This plate locates one or two microscope slides, 76 x 26 x 1 mm, and carries them across the stage. Positions count from the optical axis, with the plate midway in its 80 mm of travel across and the stage 15 mm short of its rear stop; heights count from the stage's top.

- Slides lie on the stage, their corner 32 mm right and 36 mm behind. A finger pushes them into it.
- Carrying bar: top at 0.2 mm, with M3 threads 68 mm behind, at 45 mm left and 21 mm right.
- Finger: 1 mm thick, from 0.2 to 1.2 mm high, on a 5 mm pivot 77 mm left and 38 mm behind. It stops against a face 9 mm behind the pivot. Its spring's 0.7 mm leg sits 72.5 mm left, 39 mm behind.
- Objectives come down to 1.4 mm. Nothing may stand higher up to 62 mm left and 46 mm behind.
- A 1 mm scale, from 45 mm left to 45 mm right, lies on a rim from 76.5 mm behind; read it to 0.1 mm.
- Oil, ethanol.
- 3,000 a year.

Objectives sweep low over the slide, yet the plate has to be stiff where it is screwed down. So it is 3 mm thick along the rear and 1 mm thick round the slides. The thin part tops out at 0.2 + 1 = 1.2 mm, 0.2 mm under the lowest objective.

The outline is an angle. Its right arm is 10 mm wide and reaches 15 mm in front of the axis, far enough to guide a second slide. Along the rear the first slide touches two lands 46 mm apart, with a notch between them, so it can't rock on a high spot in the middle. The corner is relieved, so that a slide's own corner never decides the position.

At the left, a 1.1 mm step in the underside takes the 1 mm finger, and the step's edge stops it. Eleven lines 0.9 mm apart at the rear edge read the scale to 0.1 mm over the whole travel. The row is centred on the axis, from 4.5 mm left to 4.5 mm right, so it stays within 4.5 + 40 = 44.5 mm either way, on the scale throughout. If it started 16 mm left, the first line would stand 16 + 40 = 56 mm left with the plate at its left end, 11 mm past the end of the scale.

The outline is laser-cut from 3 mm 6061-T6. Both levels are then milled, the finger's two holes drilled and the edges tumbled for bare fingers.

The model, in build123d:

```python
"""Slide holder. z = 0 is its underside, 0.2 mm above the stage's top."""

from build123d import *

UP = (0, 0, 1)
DOWN = (0, 0, -1)
CROSS_Y = 68
HOLDER_T = 3
HOLDER_SCREWS = [(-45, CROSS_Y), (21, CROSS_Y)]
SLIDE_X, SLIDE_Y, REBATE_X, REBATE_Y = 32, 36, -62, 46  # the slide's corner; the objectives swing over the rebate
PIVOT_X = -77
PIVOT_Y = 38
FINGER_T = 1
FINGER_HEEL = 9
EAR_END = -64.5
FINGER_COIL = {"r": 4.5, "wire": 0.7, "pitch": 0.75, "turns": 2, "z": 3.6, "leg": 1.5}
TICK_W, TICK_DEEP = 0.24, 0.12


def aim(at, way):
    return Plane(at, z_dir=way).location


def contour(z, *steps):
    """(r, z) corners from z upward. A step is (diameter, up to z) or (diameter, tapering to, up to z)."""
    points = []
    for *d, top in steps:
        points += [(d[0] / 2, z), (d[-1] / 2, top)]
        z = top
    return list(dict.fromkeys(points))


def hole(at, along, d, depth, **finish):
    return {"at": tuple(at), "along": tuple(along), "d": d, "depth": depth, **finish}


def reamed(at, along, d, depth):
    return hole(at, along, round(d - 0.2, 1), depth, ream=d)


def drill(holes):
    cutters = []
    for h in holes:
        d = h.get("ream", h["d"])
        steps = [(h["tap"], h["tap_depth"])] if "tap" in h else [(h["countersink"] + 2, d, (h["countersink"] - d) / 2)] if "countersink" in h else []
        section = Wire.make_polygon([(0, -1), *contour(-1, *steps, (d, h["depth"])), (0, h["depth"] + h.get("point", 0))])
        cutters.append(aim(h["at"], h["along"]) * Solid.revolve(Plane.XZ * Face(section), 360, Axis.Z))
    add(cutters, mode=Mode.SUBTRACT)


def block(x, y, z, mode=Mode.ADD):
    with Locations((sum(x) / 2, sum(y) / 2, sum(z) / 2)):
        Box(abs(x[1] - x[0]), abs(y[1] - y[0]), abs(z[1] - z[0]), mode=mode)


def rule(start, step, count, stroke):
    """The ticks of a straight scale; every fifth is half as long again."""
    return [(Vector(start) + Vector(step) * k, Vector(start) + Vector(step) * k + Vector(stroke) * (1 if k % 5 else 1.5)) for k in range(count)]


def engrave(ticks, width=TICK_W, depth=TICK_DEEP):
    with Locations(*[Plane((a + b) / 2, x_dir=b - a, z_dir=(b - a).cross(Vector(UP)).cross(b - a)) for a, b in ticks]) as places:
        cuts = [place * Pos(-(b - a).length / 2, -width / 2, -depth) * Solid.make_box((b - a).length, width, 2 * depth) for place, (a, b) in zip(places.locations, ticks)]
    add(cuts, mode=Mode.SUBTRACT)


def coil_tips(r, pitch, turns, z, leg, **_):
    return Vector(r, 1, z - leg), Vector(r, -1, z + turns * pitch + leg)


X_VERNIER = rule((-4.5, 75.5, HOLDER_T), (0.9, 0, 0), 11, (0, -2, 0))  # centred, so that it stays on the scale at both ends of the travel
FINGER_TIPS = coil_tips(**FINGER_COIL)
HOLDER_HOLES = [reamed((PIVOT_X, PIVOT_Y, HOLDER_T), DOWN, 5, 4), hole((PIVOT_X + FINGER_TIPS[0].X, PIVOT_Y + FINGER_TIPS[0].Y, HOLDER_T), DOWN, 0.8, 3)]


def holder_outline():
    """Its corner takes one or two 76 x 26 slides."""
    with BuildSketch() as plan:
        Polygon((SLIDE_X, -15), (42, -15), (42, 76), (-60, 76), (-85, 52), (-85, 30), (-69, 30), (-64, SLIDE_Y), (-30, SLIDE_Y), (-28, 49), (14, 49), (16, SLIDE_Y),
                *[(SLIDE_X + x, SLIDE_Y + y) for x, y in ((-3, 0), (0, 4), (3, 1), (0, -3))], align=None)
        fillet(plan.vertices(), 1.5)
        with Locations(*HOLDER_SCREWS):
            Circle(1.7, mode=Mode.SUBTRACT)
    return plan.face()


with BuildPart() as holder:
    extrude(holder_outline(), HOLDER_T)
    block((-90, EAR_END), (20, PIVOT_Y + FINGER_HEEL), (0, FINGER_T + 0.1), Mode.SUBTRACT)
    fillet(holder.edges().filter_by(Axis.Z).sort_by_distance((EAR_END, PIVOT_Y + FINGER_HEEL, 1))[0], 3.5)
    with BuildSketch(Plane.XY.offset(FINGER_T)):
        with Locations((REBATE_X, REBATE_Y)):
            RectangleRounded(120, 80, 6, align=(Align.MIN, Align.MAX))
    extrude(amount=HOLDER_T, mode=Mode.SUBTRACT)
    drill(HOLDER_HOLES)
    engrave(X_VERNIER)

result = holder.part
```
